Please design the bush that guides steel wire from a reel into the feed rolls of a spring coiler. Take the bracket's reel-side face and its hole's axis as datum.

The hole is plain, 12 H7 and 25 mm deep, with an M6 flat-point set screw at mid-depth. The exit must clear the hole but reach no further than 30 mm. On the reel side there is room for 35 mm diameter by 20 mm.

Wire of 1.3 to 2.4 mm runs at 1 m/s, with welds up to 4.8 mm across. Its end may be offered 6 mm off the axis, and its centre must leave within 3 mm of it, unscratched. In a snag it arrives at 30 degrees and loads the entry with 150 N sideways and 300 N towards the rolls.

Allow three fresh wear positions. We need 1,000 a year, in small lots.

Hard wire rubbing all day calls for a hard passage, so I turn the bush from 100Cr6 bar, harden it through to 60 HRC and polish the passage. Small lots rule out forming tools.

A 6 mm bore passes the 4.8 mm weld and still holds 1.3 mm wire to about 2.6 mm off the axis at the tip. The 30-degree funnel, 16 mm across before its R2 mouth blend, catches the offset wire end and matches the snag angle. R5 at the throat and R2 at the countersunk exit keep edges off the wire.

The 30 by 14 mm head houses the funnel, and its shoulder takes the 300 N. The plain stem, ground to 12 g6, slides in and turns to four wear positions; at 26 mm long it clears the bracket by 1 mm. An 11 mm groove at its root gives the grinding wheel run-out. There both snag loads, taken at the mouth, make a nominal 42 MPa.

The part in FreeCAD (millimetres):

```python
"""Guide bush.

Z runs along the hole's axis towards the feed rolls, from 0 at the head's entry face.
The bracket's reel-side face, the brief's datum, is at Z = HEAD_H.
"""

import math

import FreeCAD as App
import Part
from FreeCAD import Vector

LENGTH = 40
HEAD_D = 30
HEAD_H = 14
HEAD_CHAMFER = 0.5
SEAT_D = 12  # ISO 286 H7 hole in the coiler's bracket
STEM_D = SEAT_D - 0.01  # ground to ISO 286 g6 (11.983 to 11.994), fit
TIP_CHAMFER = 1
RELIEF_D = 11  # run-out for the grinding wheel at the shoulder, depth
RELIEF_W = 2
RELIEF_ANGLE = 30
ROOT_R = 0.5  # against quench cracks
BORE_D = 6  # clearance for the wire: drilled, and polished after hardening
EXIT_D = 7.5
EXIT_ANGLE = 90
EXIT_R = 2  # curved or skewed wire leaves over this blend
FUNNEL_D = 16  # wire entry in the head's end face
FUNNEL_ANGLE = 30  # a side
MOUTH_R = 2
THROAT_R = 5  # the wire slides on this blend
RAMP_L = (STEM_D - RELIEF_D) / 2 / math.tan(math.radians(RELIEF_ANGLE))
EXIT_L = (EXIT_D - BORE_D) / 2 / math.tan(math.radians(EXIT_ANGLE / 2))
FUNNEL_L = (FUNNEL_D - BORE_D) / 2 / math.tan(math.radians(FUNNEL_ANGLE))


def rim(shape, d, z):
    """The round edge of diameter d at height z."""
    return next(e for e in shape.Edges
                if isinstance(e.Curve, Part.Circle)
                and abs(e.Curve.Radius - d / 2) < 1e-4
                and abs(e.Curve.Center.z - z) < 1e-4)


# Head
head = Part.makeCylinder(HEAD_D / 2, HEAD_H)
head = head.makeChamfer(HEAD_CHAMFER, [rim(head, HEAD_D, 0), rim(head, HEAD_D, HEAD_H)])

# Stem
stem = Part.makeCylinder(STEM_D / 2, LENGTH - HEAD_H - RELIEF_W, Vector(0, 0, HEAD_H + RELIEF_W))
stem = stem.makeChamfer(TIP_CHAMFER, [rim(stem, STEM_D, LENGTH)])

# Relief at the shoulder
neck = Part.makeCylinder(RELIEF_D / 2, RELIEF_W - RAMP_L, Vector(0, 0, HEAD_H))
ramp = Part.makeCone(RELIEF_D / 2, STEM_D / 2, RAMP_L, Vector(0, 0, HEAD_H + RELIEF_W - RAMP_L))
bush = head.multiFuse([neck, ramp, stem]).removeSplitter()
bush = bush.makeFillet(ROOT_R, [rim(bush, RELIEF_D, HEAD_H)])

# Wire bore, countersunk and blended at the exit
top = Vector(0, 0, LENGTH)
down = Vector(0, 0, -1)
bush = bush.cut(Part.makeCylinder(BORE_D / 2, LENGTH, top, down))
bush = bush.cut(Part.makeCone(EXIT_D / 2, BORE_D / 2, EXIT_L, top, down))
bush = bush.makeFillet(EXIT_R, [rim(bush, BORE_D, LENGTH - EXIT_L)])

# Entry funnel
bush = bush.cut(Part.makeCone(FUNNEL_D / 2, BORE_D / 2, FUNNEL_L))
bush = bush.makeFillet(MOUTH_R, [rim(bush, FUNNEL_D, 0)])
bush = bush.makeFillet(THROAT_R, [rim(bush, BORE_D, FUNNEL_L)])

result = bush
Part.show(result)
```
